- Links a robot's shoulder to its elbow; 300 a year.
- Datum: shoulder axis x; y back, z to the elbow axis at z = 580. Angles from +y toward +z.
- Shoulder gearbox: output face at x = −134, Ø136. Six M14 on R 42, three each about −30° and 150°, 40° apart. Dowel 10 at R 45, 60°. Grease passage R 42, −120°. Case with its screw heads Ø190 to x = −111, then Ø160 to −127.
- Elbow gearbox: face at x = −138, Ø104. Six M10 on R 33 about 28° and 208°, 40° apart. Dowel 8 at R 35, 118°. Passage R 33, −62°. Case with its screw heads Ø145 to x = −120, then Ø124 to −134.
- Neighbouring housings end at x = −103 and −119. The zero-mark notches in their rims stand at 154.5° and 180° when the arm is upright and the forearm level.
- A 35 mm conduit runs up the outside in two clamps, one M5 each.
- Peak torques: 1,020 N m shoulder, 410 elbow, 980 sideways from the base.
- Each kilogram at mid-length costs the shoulder 2.8 N m.

Weight loads the shoulder and sideways swings twist the link, so I want a light closed box. A cored sand casting in A356 gives that in one piece, with walls of about 8 mm. At mid-length it is 138 × 108 mm.

Both hubs are open on the outer side, so the gearbox screws are reached with a straight key. They clamp webs 18 and 15 mm thick, and washers spread their load on the aluminium. At 1,020 N m each M14 must hold 1,020 / (6 × 0.042) = 4.0 kN by friction.

The open shoulder end is weak in twist. A 5 mm cross wall, 122 mm from the axis, holds the section in shape, and the core runs on through its 50 mm window. Two 60 mm holes in the inner wall support the core and let the sand out.

The hub faces stop 2 mm short of the housings. Bores, webs and clamp pads are milled. Cast solid, the hubs would be 53 and 38 mm thick beside the 8 mm walls, and such lumps tend to shrink porous just where the screws clamp. So the hubs' bores are cast in, with at least 3 mm left for milling. The webs are still 24 and 21 mm thick as cast, and the shoulder hub's rim about 30, so the foundry sets chills or risers there and X-rays the first castings. Threaded plugs close the grease passages. Fatigue at the shoulder end is still to be tested.

The part in CadQuery (millimetres):

```python
"""Upper arm."""

import math
import cadquery as cq

ARM_LENGTH = 580
STOCK = 3
LEAD_IN = 0.5  # chamfer at bores and spigots
PRESS = 0.02
CLEARANCE = {10: 11, 14: 15.5}  # ISO 273 medium
POINT = 0.3  # height of a 118 degree drill point, in diameters
MARK_WIDE, MARK_HIGH, MARK_DEEP, NOTCH_WIDE, NOTCH_DEEP = 20, 6, 1, 2.4, 2  # the zero marks beside each joint's gap


def polar(r, angle):
    return (r * math.cos(math.radians(angle)), r * math.sin(math.radians(angle)))


def at_x(x, y=0, z=0):
    """A plane that looks along +x; its own axes are y and z."""
    return cq.Plane((x, y, z), (0, 1, 0), (1, 0, 0))


def against_x(x, y=0, z=0, turn=0):
    """A plane that looks along -x, turned about its normal."""
    u, v = polar(1, turn)
    return cq.Plane((x, y, z), (0, u, -v), (-1, 0, 0))


def turned(profile, at, centre=(0, 0)):
    """A profile of (radius, height) revolved about the plane's normal."""
    plane = cq.Plane(at.toWorldCoords(centre), at.xDir, -at.yDir)
    return cq.Workplane(plane).polyline(profile).close().revolve(360, (0, 0, 0), (0, 1, 0))


def drilled(at, d, depth, centre=(0, 0), start=0):
    """A blind hole with the drill's point, along the plane's normal."""
    end = start + depth
    return turned([(0, start), (d / 2, start), (d / 2, end), (0, end + POINT * d)], at, centre)


class Reducer:
    """A reducer. Its seat is z = 0 and its output looks toward +z."""

    def __init__(self, flange_d, flange_t, body_d, front, output_d, face, case_bolt, output_bolt, grip, spots, dowel, dowel_d, dowel_length, way):
        self.flange_d = flange_d
        self.flange_t = flange_t
        self.body_d = body_d
        self.front = front
        self.output_d = output_d
        self.face = face
        self.case_bolt = case_bolt
        self.output_bolt = output_bolt
        self.grip = grip  # thickness of the link under the output's bolts
        self.spots = spots  # of the output's bolts
        self.dowel = dowel  # clocks the link on the output
        self.dowel_d = dowel_d
        self.dowel_length = dowel_length
        self.way = way  # where grease passes through the output


def tapered(r, run, draft):
    """The radius of a drafted barrel, so far from its parting."""
    return r - abs(run) * math.tan(math.radians(draft))


def two_groups(r, step):
    return [polar(r, side + k * step) for side in (0, 180) for k in (-1, 0, 1)]


# cycloidal reducer size 40E, 121:1, 412 N m at 15 rpm, 1029 N m peak
J2_UNIT = Reducer(190, 24, 160, 48, 136, 55, 8, 14, 18, two_groups(42, 40), (0, -45), 10, 20, (0, 42))
# cycloidal reducer size 20E, 81:1, 167 N m at 15 rpm, 412 N m peak
J3_UNIT = Reducer(145, 20, 124, 40, 104, 44, 6, 10, 15, two_groups(33, 40), (0, -35), 8, 16, (0, 33))
GREASE_PLUG = 10
J2_SEAT_X = -79
J2_MARK_ANGLE = 154.5
CLAMP_WIDE = 50
CLAMP_THICK = 20
CLAMP_BOLT, CLAMP_GRIP, CLAMP_BOLT_LENGTH = 5, 4, 16  # under the conduit
CLAMP_PITCH, CLAMP_TAP_DRILL = 0.8, 4.2
ARM_FRONT, ARM_BACK, ARM_BLEND = [(-76, 25), (-37, 290), (-71, 555)], [(90, 25), (101, 290), (72, 555)], 70
ARM_INNER, ARM_PARTING, ARM_OUTER, ARM_WALL = -140, -152, -248, 8
ARM_LEVELS = [[(ARM_INNER, 9), (-143, 3.2), (-147, 1), (ARM_PARTING, 0)], [(ARM_PARTING, 0), (-238, 23)], [(-238, 23), (-243, 25.5), (-246.5, 30), (ARM_OUTER, 36)]]
ARM_ROOM_LEVELS = [[(ARM_INNER - ARM_WALL, 11), (ARM_PARTING - 2, 8)], [(ARM_PARTING - 2, 8), (-233, 30)], [(-233, 30), (-238, 33), (ARM_OUTER + ARM_WALL, 38)]]
CROSS_WALL_Z, CROSS_WALL_T, CROSS_WALL_DRAFT, CROSS_WALL_ROOT, CROSS_WINDOW = 122, 5, 1, 3, 50
CROSS_WALL_MIDDLE = (ARM_INNER + ARM_OUTER) / 2
ARM_HOLES, ARM_HOLE_D = [(25, 180), (28, 395)], 60
J3_SEAT_X = -94
HUB_DRAFT, J3_MARK_ANGLE = 1.2, 180


class Hub:
    def __init__(self, unit, seat, z, r, face, rim, mark):
        self.unit = unit
        self.seat = seat
        self.z = z
        self.r = r
        self.face = face
        self.rim = rim
        self.mark = mark


HUBS = [Hub(J2_UNIT, against_x(J2_SEAT_X, turn=30), 0, 104, -105, -204, J2_MARK_ANGLE),
        Hub(J3_UNIT, against_x(J3_SEAT_X, z=ARM_LENGTH, turn=-28), ARM_LENGTH, 85, -121, -190, J3_MARK_ANGLE)]
MOUTHS = [(45, 100), (562, 492)]  # where each open end leaves its hub's rim and where it reaches the outer face
WEEP_D, WEEP_DEEP, WEEP_SPOT = 5, 20, (47, 538)  # drains the recess round J3's reducer
ARM_PAD_X = -253
ARM_CLAMPS = [(20, z) for z in (185, 392)]


def hub_radius(h, x):
    return tapered(h.r, x - ARM_PARTING, HUB_DRAFT)


def circle_through(a, b, c):
    """The centre and radius of the circle through three points."""
    (ay, az), (by, bz), (cy, cz) = a, b, c
    aa, bb, cc = ay**2 + az**2, by**2 + bz**2, cy**2 + cz**2
    d = 2 * (ay * (bz - cz) + by * (cz - az) + cy * (az - bz))
    u = (aa * (bz - cz) + bb * (cz - az) + cc * (az - bz)) / d
    v = (aa * (cy - by) + bb * (ay - cy) + cc * (by - ay)) / d
    return cq.Vector(u, v), math.hypot(ay - u, az - v)


def blended(z, r, side, bulge, radius):
    """The arc between a hub and a side of the arm: its end on the hub, its middle and its end on the side.
    The side is bowed if bulge is 1 and hollow if it is -1."""
    hub = cq.Vector(0, z)
    centre, side_r = circle_through(*side)
    near, far = r + radius, side_r + bulge * radius
    line = centre - hub
    along = (near**2 - far**2 + line.Length**2) / (2 * line.Length)
    across = math.sqrt(near**2 - along**2)
    u = line.normalized()
    v = cq.Vector(-u.y, u.x)
    pivot = min((hub + u * along + v * k for k in (across, -across)), key=lambda p: abs(p.y - side[1][1]))
    on_hub = hub + (pivot - hub) * (r / near)
    on_side = centre + (pivot - centre) * (side_r / far)
    middle = pivot + ((on_hub + on_side) * 0.5 - pivot).normalized() * radius
    return on_hub, middle, on_side


def arm_side(x, inset, wall=0):
    """The upper arm's outline at x: two hubs, a hollow front and a bowed back, blended."""
    front, back = [(y + inset, z) for y, z in ARM_FRONT], [(y - inset, z) for y, z in ARM_BACK]
    low_r, top_r = (hub_radius(h, x) - wall for h in HUBS)
    radius = ARM_BLEND + wall
    low_front = blended(0, low_r, front, -1, radius)
    low_back = blended(0, low_r, back, 1, radius)
    top_back = blended(ARM_LENGTH, top_r, back, 1, radius)
    top_front = blended(ARM_LENGTH, top_r, front, -1, radius)
    return (
        cq.Workplane("YZ", origin=(x, 0, 0))
        .moveTo(low_front[0].x, low_front[0].y)
        .threePointArc((0, -low_r), low_back[0])
        .threePointArc(low_back[1], low_back[2])
        .threePointArc(back[1], top_back[2])
        .threePointArc(top_back[1], top_back[0])
        .threePointArc((0, ARM_LENGTH + top_r), top_front[0])
        .threePointArc(top_front[1], top_front[2])
        .threePointArc(front[1], low_front[2])
        .threePointArc(low_front[1], low_front[0])
        .close()
    )


def arm_tube(levels, wall=0):
    """The upper arm from its inner to its outer face, or the room inside it."""
    runs = [cq.Solid.makeLoft([arm_side(x, inset, wall).val() for x, inset in run], len(run) == 2) for run in levels]
    tube = cq.Workplane(obj=runs[0])
    for run in runs[1:]:
        tube = tube.union(cq.Workplane(obj=run))
    return tube


def arm_mouths():
    """What the two open ends are cut back by."""
    (low_rim, low_end), (top_rim, top_end) = MOUTHS
    out = ARM_OUTER - 20
    mouths = []
    for h, far, rim, end, radius in ((HUBS[0], -150, low_rim, low_end + 24, 40),
                                     (HUBS[1], ARM_LENGTH + 150, top_rim - 22, top_end - 16, 70)):
        mouths.append(
            cq.Workplane("XZ", origin=(0, 150, 0))
            .polyline([(h.rim, far), (h.rim, rim), (out, end), (out, far)]).close()
            .extrude(300)
            .edges(cq.selectors.NearestToPointSelector((h.rim, 0, rim)))
            .fillet(radius)
        )
    return mouths


def mouth_spots():
    """Where each open end is rounded into the outer face."""
    return [(22, end + math.copysign(20, h.z - end)) for h, (_, end) in zip(HUBS, MOUTHS)]


def collar(h):
    """The root of a hub on the arm's inner face."""
    r = hub_radius(h, ARM_INNER)
    profile = (
        cq.Sketch()
        .polygon([(r - 5, ARM_INNER), (r + 12, ARM_INNER), (r - 0.5, ARM_INNER + 0.5), (r - 1, ARM_INNER + 13), (r - 5, ARM_INNER + 13), (r - 5, ARM_INNER)])
        .vertices(cq.selectors.NearestToPointSelector((r - 0.5, ARM_INNER + 0.5, 0)))
        .fillet(11)
    )
    plane = cq.Plane((0, 0, h.z), (0, 1, 0), (0, 0, -1))
    return cq.Workplane(plane).placeSketch(profile).revolve(360, (0, 0, 0), (0, 1, 0))


def upper_arm_body():
    collars = collar(HUBS[0]).union(collar(HUBS[1]))
    collars = collars.intersect(arm_side(ARM_INNER, ARM_LEVELS[0][0][1] + 2, 2).extrude(14))
    body = arm_tube(ARM_LEVELS)
    for h in HUBS:
        top = h.face + STOCK
        body = body.union(turned([(0, top), (hub_radius(h, top), top), (hub_radius(h, ARM_INNER), ARM_INNER), (0, ARM_INNER)], at_x(0, z=h.z)))
    body = body.union(collars)
    for mouth in arm_mouths():
        body = body.cut(mouth)
    for spot in ARM_CLAMPS:
        body = body.union(
            cq.Workplane(against_x(ARM_PAD_X + 44, *spot))
            .placeSketch(cq.Sketch().rect(CLAMP_WIDE + 14, CLAMP_THICK + 12).vertices().fillet(10))
            .extrude(44 + STOCK, taper=5)
        )
    return body


def half_wall(x):
    return CROSS_WALL_T / 2 + abs(x - CROSS_WALL_MIDDLE) * math.tan(math.radians(CROSS_WALL_DRAFT))


def cross_wall():
    """It is drafted both ways from its window's middle, where the core's box parts."""
    wide = 2 * HUBS[0].r
    top = [(x, half_wall(x)) for x in (ARM_INNER, CROSS_WALL_MIDDLE, ARM_OUTER)]
    window = (
        cq.Workplane("XY", origin=(CROSS_WALL_MIDDLE, ARM_HOLES[0][0], CROSS_WALL_Z - CROSS_WALL_T))
        .circle(CROSS_WINDOW / 2)
        .extrude(2 * CROSS_WALL_T)
    )
    return (
        cq.Workplane("XZ", origin=(0, wide, CROSS_WALL_Z))
        .polyline(top + [(x, -z) for x, z in top[::-1]]).close()
        .extrude(2 * wide)
        .cut(window)
    )


def at_wall_root(edge):
    """Whether an edge lies where the cross wall meets the arm's walls, not at its window or its parting."""
    c = edge.Center()
    on_wall = abs(abs(c.z - CROSS_WALL_Z) - half_wall(c.x)) < 0.01
    at_parting = abs(c.x - CROSS_WALL_MIDDLE) < 0.01
    at_window = math.hypot(c.x - CROSS_WALL_MIDDLE, c.y - ARM_HOLES[0][0]) < CROSS_WINDOW / 2 + 0.1
    return on_wall and not at_parting and not at_window


def upper_arm_room():
    room = arm_tube(ARM_ROOM_LEVELS, ARM_WALL).cut(cross_wall())
    room = room.edges().filter(at_wall_root).fillet(CROSS_WALL_ROOT)
    for h, spot in zip(HUBS, mouth_spots()):
        web = h.unit.face + h.unit.grip + STOCK
        r = h.unit.output_d / 2
        room = room.cut(turned([(0, 0), (r + 6, 0), (r + 6, web - 8), (r + 2, web), (0, web)], h.seat))
        room = room.union(cq.Workplane(at_x(ARM_OUTER - 1)).moveTo(*spot).circle(35).extrude(2 * ARM_WALL))
    for spot in ARM_HOLES:
        room = room.union(cq.Workplane(at_x(ARM_INNER - 2 * ARM_WALL)).moveTo(*spot).circle(ARM_HOLE_D / 2).extrude(2 * ARM_WALL))
    for spot in ARM_CLAMPS:
        wide = 9 + 20 * math.tan(math.radians(5))
        room = room.cut(turned([(0, -20), (9, -20), (wide, 0), (0, 0)], against_x(ARM_PAD_X, *spot)))
    return room


def hub_steps(h):
    """The bores of a hub, from its face: (diameter, height of the floor over the reducer's seat)."""
    return [(h.unit.flange_d + 2, h.unit.flange_t + h.unit.case_bolt + 2), (h.unit.body_d + 4, h.unit.front + 1), (h.unit.output_d, h.unit.face)]


def hub_recess(h):
    """The bores of a hub as cast: drafted, and with stock on walls and floors."""
    recess = cq.Workplane()
    for d, floor in hub_steps(h):
        r, deep = d / 2 - STOCK, floor - STOCK
        recess = recess.union(turned([(0, 0), (r, 0), (tapered(r, deep, HUB_DRAFT), deep), (0, deep)], h.seat))
    return recess


# the raw casting, with its stock
arm = upper_arm_body().cut(upper_arm_room())
for h in HUBS:
    arm = arm.cut(hub_recess(h))

for h in HUBS:
    unit = h.unit
    arm = arm.cut(cq.Workplane(at_x(h.face, z=h.z)).circle(h.r).extrude(STOCK + 1))
    top = h.seat.origin.x - h.face
    for d, floor in hub_steps(h):
        mouth = [(d / 2 + LEAD_IN, top), (d / 2, top + LEAD_IN)] if d == unit.output_d else [(d / 2, top)]
        arm = arm.cut(turned([(0, top), *mouth, (d / 2, floor), (0, floor)], h.seat))
        top = floor
    arm = arm.cut(cq.Workplane(h.seat).workplane(offset=unit.face + unit.grip).circle(unit.output_d / 2 + 5).extrude(STOCK + 1))

    # clearance holes for the output's bolts, and the grease plug's tapped hole
    web = cq.Workplane(h.seat).workplane(offset=unit.face)
    arm = arm.cut(web.pushPoints(unit.spots).circle(CLEARANCE[unit.output_bolt] / 2).extrude(unit.grip))
    web = cq.Workplane(h.seat).workplane(offset=unit.face)
    arm = arm.cut(web.pushPoints([unit.way]).circle(GREASE_PLUG / 2).extrude(unit.grip))

    arm = arm.cut(drilled(h.seat, unit.dowel_d - PRESS, unit.dowel_length / 2 + 1, unit.dowel, unit.face))

    # A flat with a notch. A feeler drops into both notches of a joint at the one angle where its encoder is set.
    u, v = polar(1, h.mark)
    r = hub_radius(h, h.face) - MARK_DEEP
    mark = cq.Plane((h.face - MARK_HIGH, r * u, h.z + r * v), (0, u, v), (1, 0, 0))
    flat = (
        cq.Workplane(mark)
        .center(NOTCH_WIDE, 0)
        .rect(2 * NOTCH_WIDE, MARK_WIDE)
        .extrude(MARK_HIGH + STOCK)
        .edges("|X")
        .fillet(NOTCH_WIDE / 2)
    )
    notch = cq.Workplane(mark).slot2D(2 * NOTCH_DEEP, NOTCH_WIDE).extrude(MARK_HIGH + STOCK)
    arm = arm.cut(flat.union(notch))

arm = arm.cut(drilled(at_x(ARM_INNER - ARM_WALL - 2 * STOCK, *WEEP_SPOT), WEEP_D, WEEP_DEEP))

# the conduit clamps' seats and tapped holes, with the tap drill's depth and point
thread = round(CLAMP_BOLT_LENGTH - CLAMP_GRIP + 1.6 * CLAMP_PITCH, 1)
deep = round(thread + 2 * CLAMP_PITCH, 1)
core = CLAMP_TAP_DRILL / 2
for spot in ARM_CLAMPS:
    arm = arm.cut(cq.Workplane(against_x(ARM_PAD_X, *spot)).rect(2 * CLAMP_WIDE, 2 * CLAMP_THICK).extrude(STOCK + 1))
    arm = arm.cut(turned([(0, 0), (CLAMP_BOLT / 2, 0), (CLAMP_BOLT / 2, thread), (core, thread), (core, deep), (0, deep + 2 * core * POINT)], at_x(ARM_PAD_X, *spot)))

result = arm
```
